The lower hub of a robot's upper arm has a round opening through which its main screws are tightened. Design what closes it. Datum: the opening's centre, on the face where your part seats. The opening is 138 mm across, H7. Round it lies a recess of 168 mm. Six M4 threads, 8 mm deep, stand on a circle of 151 mm. A fixed cable pipe enters through the middle. It is guided by a plastic bush that is pressed into your part; the bush's seat is 38 mm across and 10 long, and it must be true to the opening, because the pipe has only 1 mm of room in it. The pipe may lean on the bush when somebody knocks it. A V-ring on the pipe runs on the bush's collar and closes the gap between pipe and bush. Splashes and dust must stay out, to IP54; sealant is allowed. It is taken off only for service. 300 a year.

What matters is that the bush sits on the opening's axis. A flat sheet disc located by screws alone would leave that to the play of the screws, so I turn the cover from 6061 bar, with a 4 mm spigot of 137.94 mm that centres in the 138 mm opening.

The flange above it is 6 mm thick. Together they make 10 mm, exactly the length that the bush needs, so no extra boss is wanted. Spigot and bore can be turned on one axis.

At 164 mm across, the flange leaves 2 mm all round in its recess. The six clearance holes of 4.5 mm lie midway on the sealing land, with 3.75 mm of flat seat on either side of each hole for the sealant. An M4 × 12 screw goes through the flange and 6 mm into the 8 mm thread. The holes are drilled in a jig.

The model, in CadQuery:

```python
"""Hub cover. Its axis is Y, with +Y out of the hub; the brief's datum, on the face where it seats, is at y = 150."""

import cadquery as cq


def pilot(seat):
    """What slides into an H7 seat: an h7 spigot, drawn at their mean play."""
    return seat - FIT


M4_CLEAR = 4.5
FIT = 0.03
LEAD = 0.5
PIPE_GUIDE_D = 38
HUB_POCKET_FLOOR = 150
HUB_OPENING_D = 138
HUB_COVER_TOP = HUB_POCKET_FLOOR + 6
HUB_COVER_D = 164
SPIGOT_D = pilot(HUB_OPENING_D) - FIT
SPIGOT_LENGTH = 4
SCREW_COUNT, SCREW_RADIUS = 6, 75.5

seat = cq.Workplane("ZX", origin=(0, HUB_POCKET_FLOOR, 0))
thickness = HUB_COVER_TOP - HUB_POCKET_FLOOR

spigot = (
    seat.circle(SPIGOT_D / 2)
    .extrude(-SPIGOT_LENGTH)
    .faces("<Y")
    .edges()
    .chamfer(LEAD)
)

screw_holes = (
    seat.polarArray(SCREW_RADIUS, 90, 360, SCREW_COUNT)
    .circle(M4_CLEAR / 2)
    .extrude(thickness)
)

result = (
    seat.circle(HUB_COVER_D / 2)
    .extrude(thickness)
    .edges("%CIRCLE")
    .chamfer(LEAD)
    .union(spigot)
    .faces(">Y")
    .workplane()
    .hole(PIPE_GUIDE_D)
    .edges(cq.selectors.RadiusNthSelector(0))
    .chamfer(LEAD)
    .cut(screw_holes)
)
```
